This frame carries both hips of a walking toy inside its torso. 100,000 a year.

Datum: hip axis, on the robot's middle plane.
- Two hip levers turn on the axis by 10 degrees each way, up to twice a second. Each has a 9 mm spigot at 6 to 9 mm from the middle, an arm 8.6 mm wide centred at 11 mm, and an 11 mm shaft at 21 to 24 mm. The levers are laid in from behind and slide the last 3.7 mm inward. Stop their forward swing.
- An upright rocker with a 4 mm journal turns on the middle plane, 11.5 mm above the axis.
- Leg links, 3 mm thick, pivot 11 mm ahead of the axis, each on a 2.6 mm shoulder tapping screw entering 34.8 mm from the middle.
- In front, two 5 mm torso bosses end 11.5 mm ahead, at 17 mm out and 3 mm up.
- Behind, a cap closes the linkage 6.9 mm behind the axis, with 2.3 mm screws at 19.2 out, 8.5 up and down.

Worst load: 67 N sideways at a shoe, 61.5 mm below the axis.

Everything hangs on one 2 mm plate, 10 to 12 mm ahead of the axis, so that a single ABS moulding sets all the pivot distances. The sideways pull is a moment of 67 × 61.5 = 4.1 N m, which each lever takes as a couple. The inner bearing is therefore a closed eye, and the spigot slides into it. The outer one is a half saddle that the cap completes, with a screw above and below it.

Stubs of 6.6 mm reach out to the link pivots, with gussets at their roots. The rocker gets a half bearing. A rib in front, 1.5 mm thick and 4.5 mm proud, stiffens the plate at that height. Blocks in front of the levers end the forward swing at 10 degrees.

The long bosses for the cap's screws are cored from the front to avoid thick sections. Eyes and stub pilots lie across the pull, so the mould has a slide on each side.

CAD program (build123d, mm):

```python
"""Hip frame. X is across the robot, Y up and Z ahead; the origin lies on the middle plane, 76.5 mm below the hip axis."""

import math
from build123d import *

LEG_X = 36.4
HIP_Z = 76.5
LINK_AHEAD = 11  # the link's pivots ahead of hip and ankle
STRIDE = 10
DRAFT = 0.7
PIN_DRAFT = 0.55
WALL = 2
PLAY = 0.1
PILOT_D = 1.85
CLEAR_D = 2.5
BOSS_D = 5
PILOT_DEEP = 7.4
NOTCH_X = 28.7
LEVER_X = 11
LEVER_T = 3
LEVER_W = 8.6
LEVER_SHAFT_D = 11
LEVER_SPIGOT_D = 9
JOURNAL_D = 4
JOURNAL_Y = 88
JOURNAL_L = 2.6
JOURNAL_PLAY = 0.4
FRAME_RIB_T = 1.5
FRAME_RIB_H = 4.5
HIP_EYE, HIP_EYE_HALF, TENON_HALF = (6.1, 9.1), 7.5, 4  # the inner bearing is a closed eye, tenoned into the cap
SADDLE, SADDLE_HALF = (21.3, 24.3), 8.2  # the outer one is split, with a screw beside each prong
FRAME_T = 2
FRAME_FROM = 68.8
FRAME_TO = 91
FRAME_SCREW = (17, 79.5)
FRAME_SUNK = 0.5
HIP_CAP_SCREWS = [(s * 19.2, HIP_Z + way * 8.5) for s in (-1, 1) for way in (-1, 1)]
STUB_D = 6.6
STUB_PILOT_D = 2.05
STUB_PILOT_L = 10
GUSSET_HALF = 7
LINK_T = 3
STOP_Z = (LEVER_W / 2 + (FRAME_TO - HIP_Z) * math.sin(math.radians(STRIDE))) / math.cos(math.radians(STRIDE))


def grown(points, by):
    """An outline moved outward all round."""
    turn = math.copysign(by, sum(a[0] * b[1] - a[1] * b[0] for a, b in zip(points, [*points[1:], points[0]]))) * (1 if by >= 0 else -1)
    out = []
    for a, b, c in zip([points[-1], *points], points, [*points[1:], points[0]]):
        u, v = (Vector(q[1] - p[1], p[0] - q[0]).normalized() for p, q in ((a, b), (b, c)))
        move = (u + v) * (turn / (1 + u.dot(v)))
        out.append((b[0] + move.X, b[1] + move.Y, *b[2:]))
    return out


def both_sides(half):
    """A right half, from the middle out, with its left half."""
    return [*half, *((-p[0], *p[1:]) for p in half[::-1] if p[0])]


def block(points, z0, z1, draft=DRAFT, radius=0.0):
    """A prism on a polygon at z0 that narrows toward z1 by its draft; a negative draft widens it."""
    shrink = abs(z1 - z0) * math.tan(math.radians(draft))
    wires = [Wire.make_polygon([(p[0], p[1], z) for p in grown(points, -by)]) for z, by in ((z0, 0), (z1, shrink))]
    if radius:
        wires = [w.fillet_2d(radius - by, w.vertices()) for w, by in zip(wires, (0, shrink))]
        return Solid.make_loft(wires, ruled=True)
    low, high = ([Vector(p[0], p[1], z) for p in grown(points, -by)] for z, by in ((z0, 0), (z1, shrink)))
    flanks = [Face(Wire.make_polygon([low[k - 1], low[k], high[k], high[k - 1]])) for k in range(len(low))]
    return Solid(Shell([*map(Face, wires), *flanks])).fix()


def slab(x0, x1, y0, y1, z0, z1, draft=DRAFT, radius=0.0):
    return block([(x0, y0), (x1, y0), (x1, y1), (x0, y1)], z0, z1, draft, radius)


def post(x, y, d, z0, z1, draft=DRAFT):
    """A round post of diameter d at z0 that narrows toward z1 by its draft."""
    base = Plane((x, y, z0), x_dir=(0.6, 0.8, 0), z_dir=(0, 0, z1 - z0))
    return Solid.make_cone(d / 2, d / 2 - abs(z1 - z0) * math.tan(math.radians(draft)), abs(z1 - z0), base) if draft else Solid.make_cylinder(d / 2, abs(z1 - z0), base)


def rod(d, a, b):
    way = Vector(b) - Vector(a)
    return Solid.make_cylinder(d / 2, way.length, Plane(a, x_dir=way.cross(Vector(0, 0, 1)), z_dir=way))


def pilot(x, y, z0, side, deep=PILOT_DEEP):
    return post(x, y, PILOT_D, z0 - side * 0.5, z0 + side * deep, PIN_DRAFT)


FRAME_SCREWS = [(s * FRAME_SCREW[0], FRAME_SCREW[1]) for s in (-1, 1)]
STUB_END = LEG_X - LINK_T / 2 - 0.15


def lever_d(x):
    """The hip lever's shaft, which tapers with its draft."""
    return LEVER_SHAFT_D - 2 * (x - LEVER_X - LEVER_T / 2) * math.tan(math.radians(PIN_DRAFT))


def on_hip(s, d, x0, x1):
    return rod(d, (s * x0, HIP_Z, 0), (s * x1, HIP_Z, 0))


def linkage_bed(root):
    """Half bearings for the hip levers' shafts and the rocker, standing on a plate at root."""
    saddles = [slab(s * SADDLE[0], s * SADDLE[1], HIP_Z - SADDLE_HALF, HIP_Z + SADDLE_HALF, 0, root, -DRAFT) - on_hip(s, lever_d(SADDLE[0]) + 2 * PLAY, 0, LEG_X) for s in (-1, 1)]
    return [*saddles, slab(-5, 5, JOURNAL_Y - JOURNAL_L / 2 + JOURNAL_PLAY, JOURNAL_Y + JOURNAL_L / 2 - JOURNAL_PLAY, 0, root, -DRAFT) - rod(JOURNAL_D + 2 * PLAY, (0, 80, 0), (0, 95, 0))]


def hip_plate():
    """The outline of frame and cap, with an ear at each lower screw."""
    with BuildSketch() as plate:
        with Locations((0, (FRAME_FROM + FRAME_TO) / 2)):
            Rectangle(2 * SADDLE[1], FRAME_TO - FRAME_FROM)
        fillet(plate.vertices().group_by(Axis.Y)[-1], 3)
        with Locations(*HIP_CAP_SCREWS):
            Circle(BOSS_D / 2 + 0.3)
    return plate.sketch


def eye_bore(s, to=HIP_EYE[1] + 1):
    return on_hip(s, LEVER_SPIGOT_D + 2 * PLAY, HIP_EYE[0] - 1, to)


def stub_pilot(s):
    return post(0, 0, STUB_PILOT_D, 0.5, -STUB_PILOT_L, PIN_DRAFT).moved(Pos(s * STUB_END, HIP_Z, LINK_AHEAD) * Rot(0, s * 90, 0))


def boss_corings():
    """The long bosses for the cap are hollow from the front."""
    return [post(x, y, BOSS_D / 2, PILOT_DEEP + WALL - STOP_Z, LINK_AHEAD + FRAME_T, -DRAFT) for x, y in HIP_CAP_SCREWS]


back, front, wide, tip = LINK_AHEAD - FRAME_T / 2, LINK_AHEAD + FRAME_T / 2, SADDLE[1] - 3, NOTCH_X - 0.3
with BuildPart() as frame:
    with BuildSketch(Plane.XY.offset(back)):
        add(hip_plate())
        with Locations((0, HIP_Z)):  # gussets at the stubs' roots
            Polygon(*both_sides([(SADDLE[1], -SADDLE_HALF - 0.3), (SADDLE[1] + 0.3, -SADDLE_HALF - 0.3), (SADDLE[1] + 0.8, -GUSSET_HALF), (tip, -STUB_D / 2 - 0.2),
                                 (tip, STUB_D / 2 + 0.2), (SADDLE[1] + 0.8, GUSSET_HALF), (SADDLE[1] + 0.3, SADDLE_HALF + 0.3), (SADDLE[1], SADDLE_HALF + 0.3)]), align=None)
        with Locations(*FRAME_SCREWS):
            Circle(CLEAR_D / 2, mode=Mode.SUBTRACT)
    extrude(amount=FRAME_T)
    add(linkage_bed(back + 0.3))
    for s in (-1, 1):
        add(slab(s * HIP_EYE[0], s * HIP_EYE[1], HIP_Z - HIP_EYE_HALF, HIP_Z + HIP_EYE_HALF, -STOP_Z, back + 0.3, -DRAFT) - eye_bore(s))
        add([slab(s * HIP_EYE[0], s * HIP_EYE[1], HIP_Z - TENON_HALF, HIP_Z + TENON_HALF, -STOP_Z - z0, -STOP_Z - z1, draft) for z0, z1, draft in ((0, 1.4, 0), (1.4, 2.2, 30))])
        add(slab(s * (LEVER_X - 1.2), s * (LEVER_X + 1.2), FRAME_TO - 2, FRAME_TO - 0.1, STOP_Z, back + 0.3, -DRAFT))  # the lever's stop
        add(rod(STUB_D, (s * (SADDLE[0] + 0.4), HIP_Z, LINK_AHEAD), (s * STUB_END, HIP_Z, LINK_AHEAD)))
    add(slab(-wide, wide, JOURNAL_Y - FRAME_RIB_T / 2, JOURNAL_Y + FRAME_RIB_T / 2, LINK_AHEAD, front + FRAME_RIB_H))
    add(slab(-wide, wide, JOURNAL_Y + FRAME_RIB_T / 2, FRAME_TO - 0.5, back + 0.3, STOP_Z + 0.4))
    add([post(x, y, BOSS_D, -STOP_Z, back + 0.3, -DRAFT) for x, y in HIP_CAP_SCREWS])
    add([*(pilot(x, y, -STOP_Z, 1) for x, y in HIP_CAP_SCREWS), *boss_corings(), stub_pilot(-1), stub_pilot(1)], mode=Mode.SUBTRACT)
    add([post(x, y, BOSS_D + 1.5 * PLAY, front - FRAME_SUNK, front + 1, -20) for x, y in FRAME_SCREWS], mode=Mode.SUBTRACT)  # seats on the torso's bosses

result = frame.part
```
